- The first link of a hitch between an indoor towing robot and its cart. It swings sideways on the robot and lets a drawbar tilt up and down.
- Datum: the upright yaw axis. A 15.9 mm pin turns with the arm, locked by a 6 mm spring pin across it.
- Above and below, two bush flanges leave 61 mm of height.
- Ahead of the axis, a plate stands at 64 mm.
- Two rubber buffers, 20 mm round, stand 68.4 mm to each side and 12.4 mm ahead. They must stop the arm at 70 degrees each way.
- 110 mm behind the axis, a level 15.9 mm pin carries the drawbar. It is pulled by hand. A 4 mm dowel in its head, 13 mm nearer the yaw axis, must stop it turning.
- The drawbar is 40 mm square, 43 mm wide over its bush flanges, and reaches 22 mm past its pin toward the yaw axis.
- Tilt must end at 15 degrees each way.
- Load: 500 N along the hitch.
- 3 a year.

A rectangular tube can hold both pins and enclose the drawbar, so the arm is a sawn length of 50 x 60 x 3 mm steel with cross holes, and no welding.

Its neighbours set the section. At 60 mm high it has 1 mm of play between the bush flanges, at 50 mm wide it meets the buffers at 70 degrees, and its 44 mm inside leave the drawbar 1 mm.

The tube also limits the tilt. Its mouth ends 23.5 mm behind the drawbar's pin, and there the drawbar meets the 54 mm inner height at 15 degrees. A longer mouth would stop it sooner. In front, the tube ends 24 mm past the yaw axis, so its corners swing at 35 mm radius, well clear of the plate.

Both 16 mm pin bores are reamed. A 4.5 mm hole in one side takes the dowel. Under 500 N the pins press on the 3 mm walls with about 5 MPa. The tube is powder coated with both pin bores plugged: a coat of 0.08 mm would close them to 15.84 mm, and the 15.9 mm pins would not go in.

The part in CadQuery (millimetres):

```python
"""Yaw arm. z runs from the yaw axis to the trolley."""

import math
import cadquery as cq

PITCH_RANGE = 15
PITCH_Y = 110
PIN_D = 16
YAW_ARM = (50, 60)
DRAWBAR = 40
HITCH_WALL = 3
PIN_DOWEL = 13
MOUTH = ((YAW_ARM[1] / 2 - HITCH_WALL) * math.cos(math.radians(PITCH_RANGE)) - DRAWBAR / 2) / math.sin(math.radians(PITCH_RANGE))
SPRING_PIN = 6


def box_tube(w, h, wall, length, start=0):
    """Rectangular tube along z."""
    plane = cq.Workplane("XY", origin=(0, 0, start))
    outside = plane.rect(w, h).extrude(length).edges("|Z").fillet(2 * wall)
    inside = plane.rect(w - 2 * wall, h - 2 * wall).extrude(length).edges("|Z").fillet(wall)
    return outside.cut(inside)


def cross_hole(plane, z, d, size):
    """Hole right through a bar that lies along z, square to the plane."""
    return cq.Workplane(plane).center(0, z).circle(d / 2).extrude(size / 2, both=True)


arm = (
    box_tube(*YAW_ARM, HITCH_WALL, PITCH_Y + MOUTH + 24, -24)
    .cut(cross_hole("XZ", 0, PIN_D, YAW_ARM[1]))
    .cut(cross_hole("YZ", 0, SPRING_PIN, YAW_ARM[0]))
    .cut(cross_hole("YZ", PITCH_Y, PIN_D, YAW_ARM[0]))
)
dowel = cq.Workplane("YZ", origin=(YAW_ARM[0] / 2, 0, PITCH_Y - PIN_DOWEL)).circle(4.5 / 2).extrude(-HITCH_WALL)
arm = arm.cut(dowel)  # keeps the coupling pin from turning

result = arm
```
